- One of two guides, 392 mm apart, in which a floating squeegee holder moves up and down by 7 mm. Either end may rise alone.
- Datum: axis of the holder's upright pin, level with the lower edge of the housing's rear wall. The wall's inner face is 4.7 mm behind the axis.
- Pin: 4 mm diameter, running through the guide's full height.
- A clip on the pin, 7 mm across and 0.6 mm thick, must rest 3 mm above the datum when the holder is down.
- Above it a spring, 6.5 mm outside, needs a seat 28 mm above the datum. It presses with 5.7 to 8.2 N.
- The wall has 3.4 mm countersunk holes 10.5 mm to one side, 6.5 and 24.5 mm up.
- Drag of the blades: about 5 N a guide, at floor level, 25 mm below the datum.
- Room: a brush turns 6.3 mm ahead of the axis.
- Dirty water, grit. 3,000 a year.

When one end of the holder rises 7 mm over a 392 mm span, its pins tilt by 1 degree. Over a guide 31 mm high that is 0.55 mm, so a close fit would jam. Round 4.6 mm bores for the 4 mm pin could jam too: the tilt would leave only 0.05 mm for errors in the 392 mm between the pins, and the ABS holder grows about 0.5 mm more than the aluminium housing in 20 K. So the pin runs in milled slots, 4.6 mm wide and 5.4 mm long in the holder's lengthwise direction, which leaves 0.85 mm.

The guide is a frame with a 3 mm land at the top and one at the bottom. The clip rests on the lower land and the spring pushes against the upper one, and both go in through the open window. The frame is 9.4 mm deep, which leaves 1.6 mm to the brush.

Acetal slides on a wet steel pin without grease and doesn't swell much. The frame is moulded through the window's direction with half a degree of draft. The slots are milled in line through both lands afterwards, because a core across the window would need a slide. Two bosses on one side are cored and tapped M3 for screws from behind the wall.

The part in FreeCAD (millimetres):

```python
"""Squeegee guide. The origin is on the pin's axis at half height, 15.5 mm above the datum; x points to the brush, z up."""

import math
import FreeCAD as App
import Part
from FreeCAD import Vector

NOZZLE_X = (45, 55.6)
PIN_X = 49.7
PIN_SLOT = (4.6, 5.4)  # the longer way lies along the holder, for its tilt and growth
GUIDE_HIGH, GUIDE_LAND, GUIDE_SCREWS = 31, 3, [(10.5, -9), (10.5, 9)]
X = Vector(1, 0, 0)


def centred(x, width, height, radius):
    """A rounded rectangle across the x axis, its width along y and its height along z."""
    y, z = width / 2 - radius, height / 2 - radius
    arcs = []
    for k, (cy, cz) in enumerate([(y, z), (-y, z), (-y, -z), (y, -z)]):
        angles = [math.radians(90 * k + a) for a in (0, 45, 90)]
        arcs.append([Vector(x, cy + radius * math.cos(a), cz + radius * math.sin(a)) for a in angles])
    edges = []
    for arc, following in zip(arcs, [*arcs[1:], arcs[0]]):
        edges.append(Part.Arc(*arc).toShape())
        edges.append(Part.LineSegment(arc[-1], following[0]).toShape())
    return Part.Wire(edges)


def prism(width, height, radius, start, end, draft):
    """The rounded rectangle from start to end along x, narrowing by the draft."""
    inset = (end - start) * math.tan(math.radians(draft))
    return Part.makeLoft([
        centred(start, width, height, radius),
        centred(end, width - 2 * inset, height - 2 * inset, radius - inset),
    ], True, True)


def bosses(spots, d, start, end, draft):
    length = end - start
    top = d / 2 - length * math.tan(math.radians(draft))
    return [Part.makeCone(d / 2, top, length, Vector(start, y, z), X) for y, z in spots]


def holes(spots, d, start, end):
    return [Part.makeCylinder(d / 2, end - start, Vector(start, y, z), X) for y, z in spots]


def guide_window():
    back = NOZZLE_X[0] - PIN_X
    return prism(9, GUIDE_HIGH - 2 * GUIDE_LAND + 0.08, 0.8, back, -back, 0.5)


def pin_slot():
    r, y, z = PIN_SLOT[0] / 2, (PIN_SLOT[1] - PIN_SLOT[0]) / 2, -GUIDE_HIGH / 2
    a, b, c, d = Vector(r, y, z), Vector(-r, y, z), Vector(-r, -y, z), Vector(r, -y, z)
    wire = Part.Wire([
        Part.Arc(a, Vector(0, y + r, z), b).toShape(),
        Part.LineSegment(b, c).toShape(),
        Part.Arc(c, Vector(0, -y - r, z), d).toShape(),
        Part.LineSegment(d, a).toShape(),
    ])
    return Part.Face(wire).extrude(Vector(0, 0, GUIDE_HIGH))


back = NOZZLE_X[0] - PIN_X
part = prism(15, GUIDE_HIGH, 2, back, -back, 0.5)
part = part.multiFuse(bosses(GUIDE_SCREWS, 8, back, -back, 0.5)).removeSplitter()
part = part.cut(guide_window())
part = part.cut(pin_slot())  # milled through both lands
for hole in holes(GUIDE_SCREWS, 3, back, -back):
    part = part.cut(hole)

result = part.removeSplitter()
Part.show(result)
```
